Job: close the back of a welding robot's elbow, where the belt drive and the wrist cables are. It comes off for belt changes and must otherwise seal to IP54.

The opening is 147 × 90 mm in a milled rim. From the axis of the belt-driven tube, y to the side and z up, the rim runs from y −106 to +53 and 51 to 53 mm up and down. It has six M4 threads, at y −98.5, −20 and 45.5, z ±44.5. A rubber gasket, 1 mm thick when free and 0.8 mm squeezed, lies on the rim.

Inside, the cables bow out to about 0.3 mm short of the rim's plane. Outside there is free room. The plate carries no load, but spatter and the odd tool will hit it. Yearly need: 400.

The cables come within about 0.3 mm of the rim's plane, so nothing may project inward: no flange, rib or long screw boss. A plain flat plate leaves them about 1.1 mm, gasket included.

It is laser-cut from 3 mm 5052 aluminium, tumbled and powder coated. Spatter does little to it, and 3 mm is stiff enough to press a soft gasket between screws at most 89 mm apart.

The plate is 159 × 108 mm with 3 mm corners. It matches the rim's width and stands 1 to 3 mm past it above and below. Six 4.5 mm holes repeat the thread pattern. The middle pair is not central, since the threads lie at −20 mm, so the plate does not fit when turned half round.

The model, in CadQuery:

```python
"""Rear plate, lying flat: x is the brief's y, y is the brief's z plus 130, and z = 0 is the face on the gasket."""

import cadquery as cq

DROP = 130
CLEAR = {2.5: 2.9, 3: 3.4, 4: 4.5, 5: 5.5, 6: 6.6, 8: 9, 10: 11, 12: 13.5}
ELBOW_NEAR = -106
ELBOW_FAR = 53
ELBOW_HALF = 52
REAR_SCREWS = [(y, DROP + s * 44.5) for y in (-98.5, -20, 45.5) for s in (-1, 1)]
REAR_PLATE, REAR_LIP = 3, 2

result = (
    cq.Workplane("XY")
    .center((ELBOW_NEAR + ELBOW_FAR) / 2, DROP)
    .rect(ELBOW_FAR - ELBOW_NEAR, 2 * (ELBOW_HALF + REAR_LIP))
    .extrude(REAR_PLATE)
    .edges("|Z")
    .fillet(3)
    .faces(">Z")
    .workplane(origin=(0, 0, REAR_PLATE))
    .pushPoints(REAR_SCREWS)
    .hole(CLEAR[4])
)
```
